A cover is needed for the hub of a six-arm cargo drone that works outdoors in sun, dust and light rain. Heights are from the underside of the hub's lower plate.

1. The hub's lower plate is twelve-sided, 160 mm from the centre at the arms and 162 mm between them; the upper one is smaller. The cover goes on from above and ends at the lower plate.
2. Six arm roots, 70 mm wide, pass out through its side, from 3 to 53 mm high.
3. Electronics stand on a 140 mm square deck. The tallest, 40 by 54 mm at the centre, reaches 82 mm; the others reach 80 mm at most. Leads loop over them.
4. Two blocks, 56 mm long, are glued inside at front and rear to take the holding screws.
5. It comes off for service, and must be light.
6. Output is 150 a year, so tooling must stay simple.

A thin shell of this size at 150 a year suits vacuum forming: one raised tool, no matching half. ASA stands up to sunlight. The skirt leans in by 3.7 degrees so that the sheet comes off the tool, and the edges are rounded to 5 mm.

With a 2 mm wall, the skirt's inside clears the lower plate by about 1 mm. A small outward lip, 2.5 mm wide, stiffens its lower edge. Over the middle I raise a gabled ridge to 109 mm, which leaves 25 mm above the tallest unit for leads; the rest of the roof stays lower and slopes outward, so water runs off. The faceted faces also stiffen a sheet that would drum if it were flat.

The six notches are routed afterwards, 72 mm wide and up to 53.5 mm high. They leave 1 mm beside each root and 0.5 mm over it, and being open below they let the cover drop straight on.

The model, in CadQuery:

```python
"""Canopy. z is measured from the ground, and the underside of the hub's lower plate lies at z = 707; +y is forward."""

import math
import cadquery as cq

ARMS = 6
ARM_Z = 735  # height of the arm axes


def both(v):
    return (-v, v)


ROOT_W = 70
ROOT_H = 50
CANOPY_WALL, CANOPY_EDGE = 2, 5
SKIRT_Z, RIM_Z, SKIRT, SKIRT_DRAFT, LIP = 708, 785, (163, 165), 3.7, 2.5
DECK_SLOPE, DECK_RISE = 8, 11
NOTCH_W = ROOT_W + 2
RIDGE_Z, RIDGE_FLAT, RIDGE_SIDE, GABLE = 816, 40, 87, 14
RIDGE_FRONT, RIDGE_BROW, RIDGE_REAR, RIDGE_TAIL = 102, 45, 104, 40
NOSE_Z, NOSE_SLOPE = 806, 26
LOW = (True, True, False)


def twelve(at_arms, between):
    """Corners of the hub's twelve-sided plan."""
    half = 2 * between - math.sqrt(3) * at_arms
    points = []
    for k in range(ARMS):
        c, s = math.cos(math.radians(60 * k)), math.sin(math.radians(60 * k))
        points += [(at_arms * c - y * s, at_arms * s + y * c) for y in both(half)]
    return points


def facet(body, x, z, slope, turn):
    """Cuts along a face of the canopy that falls outward at slope through (x, z), turned about the hub, less the radius of its edges."""
    nx, nz = math.sin(math.radians(slope)), math.cos(math.radians(slope))
    plane = cq.Plane(
        origin=(x - nx * CANOPY_EDGE, 0, z - nz * CANOPY_EDGE), xDir=(0, 1, 0), normal=(nx, 0, nz)
    )
    waste = cq.Workplane(plane).rect(1200, 1200).extrude(600)
    return body.cut(waste.rotate((0, 0, 0), (0, 0, 1), turn))


def grow(body, amount):
    """The body with its faces moved outward by amount and its edges rounded."""
    core = body.solids()
    return core.union(core.shell(amount))


def canopy_body(wall):
    """The canopy as a solid, wall inside its outer skin: a drafted skirt under a shallow deck, a gabled ridge and a lower nose."""
    lean = (RIM_Z - SKIRT_Z) * math.tan(math.radians(SKIRT_DRAFT))
    rim = [SKIRT[k % 2] - lean for k in range(12)]
    foot, sunk = SKIRT_Z - 10, RIM_Z - 5

    skirt = cq.Workplane(origin=(0, 0, foot)).box(
        400, 400, RIM_Z + DECK_RISE - CANOPY_EDGE - foot, centered=LOW
    )
    for k in range(12):
        skirt = facet(skirt, rim[k], RIM_Z, 90 - SKIRT_DRAFT, 30 * k)
        skirt = facet(skirt, rim[k], RIM_Z, DECK_SLOPE, 30 * k)
    skirt = grow(skirt, CANOPY_EDGE - wall)
    skirt = skirt.cut(cq.Workplane(origin=(0, 0, SKIRT_Z - wall)).rect(500, 500).extrude(-50))

    ridge = cq.Workplane(origin=(0, 0, sunk)).box(
        400, 400, RIDGE_Z - CANOPY_EDGE - sunk, centered=LOW
    )
    for turn in (0, 180):
        ridge = facet(ridge, RIDGE_FLAT, RIDGE_Z, GABLE, turn)
        ridge = facet(ridge, RIDGE_SIDE, RIM_Z + 8, 65, turn)
    ridge = facet(ridge, RIDGE_BROW, RIDGE_Z, 5, 90)
    ridge = facet(ridge, RIDGE_FRONT, NOSE_Z, 60, 90)
    ridge = facet(ridge, RIDGE_REAR, RIDGE_Z, RIDGE_TAIL, 270)
    for k in (8, 10):
        ridge = facet(ridge, rim[k] - 7, RIM_Z, 70, 30 * k)
    ridge = grow(ridge, CANOPY_EDGE - wall)

    nose = cq.Workplane(origin=(0, 130, sunk)).box(
        400, 120, NOSE_Z - CANOPY_EDGE - sunk, centered=LOW
    )
    for turn in (0, 180):
        nose = facet(nose, RIDGE_FLAT, NOSE_Z, GABLE + 2, turn)
        nose = facet(nose, RIDGE_SIDE - 5, RIM_Z + 8, 65, turn)
    for k in (2, 3, 4):
        nose = facet(nose, rim[k] - 10, RIM_Z + 3, NOSE_SLOPE, 30 * k)
        nose = facet(nose, rim[k] - 7, RIM_Z, 80, 30 * k)
    nose = grow(nose, CANOPY_EDGE - wall)

    return skirt.union(ridge).union(nose)


lip = (
    cq.Workplane(origin=(0, 0, SKIRT_Z))
    .polyline(twelve(SKIRT[0] + LIP, SKIRT[1] + LIP))
    .close()
    .extrude(CANOPY_WALL)
    .edges("|Z")
    .fillet(CANOPY_EDGE + LIP)
)
notches = (
    cq.Workplane(origin=(0, 0, ARM_Z + ROOT_H / 2 + 0.5))
    .polarArray(SKIRT[0], 0, 360, ARMS)
    .rect(20, NOTCH_W)
    .extrude(-(ROOT_H + 10))
)
canopy = canopy_body(0).union(lip).cut(canopy_body(CANOPY_WALL)).cut(notches)

result = canopy
```
